A braided cord bends the outer joint of each finger in a prosthetic hand. Its closed loop has to be held fast in a bronze wheel beside the knuckle, and this small part does it.

What it must suit:
- a through hole in the wheel, 2.5 mm across and 4 mm long, with a slit 1.3 mm wide on one side through which both strands leave;
- cord 0.6 mm thick, a slippery polyethylene braid that must not be cut;
- a slot 4.2 mm wide in which the wheel sits, so nothing may stand out at its sides;
- a steady pull of up to 67 N from the two strands together, many times a day;
- fitting by hand press, with the loop already in place.

Yearly need: 1,400.

The cord is too slippery to trust to a knot, so I let the loop run round a waist and squeeze it there. The waist is 1.5 mm across in a 2.5 mm hole, which leaves 0.5 mm for a 0.6 mm cord. It is 1.1 mm wide and sits in the middle, so the pull does not tip the anchor.

On either side a shoulder 1.45 mm long, its chamfer included, grips the hole. At 2.53 mm it is a press fit of 0.03 mm, light enough for a hand press. The 4 mm length is flush with the wheel, and 0.2 mm chamfers start the anchor in the hole.

Free-cutting brass is turned from rod in one go, waist included. The anchors are then tumbled until the waist's edges are round, because a turned edge would fray the braid.

The model, in build123d:

```python
"""Tendon anchor. The tendon's loop lies round its waist."""

from build123d import *

WHEEL_WIDTH = 4
ANCHOR_D = 2.5
ANCHOR_WAIST, ANCHOR_GROOVE, ANCHOR_PRESS, ANCHOR_EDGE = 1.5, 1.1, 0.03, 0.2  # the waist's diameter and width: it squeezes the cord to 0.5 in the keyhole


def outline(corners):
    """A face through corners (x, y), or (x, y, radius) where they are rounded."""
    with BuildSketch() as face:
        Polygon(*[c[:2] for c in corners], align=None)
        for x, y, radius in (c for c in corners if len(c) > 2):
            fillet(face.vertices().sort_by_distance((x, y, 0))[0], radius)
    return face.sketch


def turning(profile):
    with BuildPart() as piece:
        with BuildSketch(Plane.XZ):
            add(outline(profile))
        revolve(axis=Axis.Z)
    return piece.part


def ring(bore, outside, low, high):
    return turning([(bore / 2, low), (outside / 2, low), (outside / 2, high), (bore / 2, high)])


with BuildPart() as anchor:
    Cylinder((ANCHOR_D + ANCHOR_PRESS) / 2, WHEEL_WIDTH)
    chamfer(anchor.edges().filter_by(GeomType.CIRCLE), ANCHOR_EDGE)
    add(ring(ANCHOR_WAIST, 2 * ANCHOR_D, -ANCHOR_GROOVE / 2, ANCHOR_GROOVE / 2), mode=Mode.SUBTRACT)

result = anchor.part
```
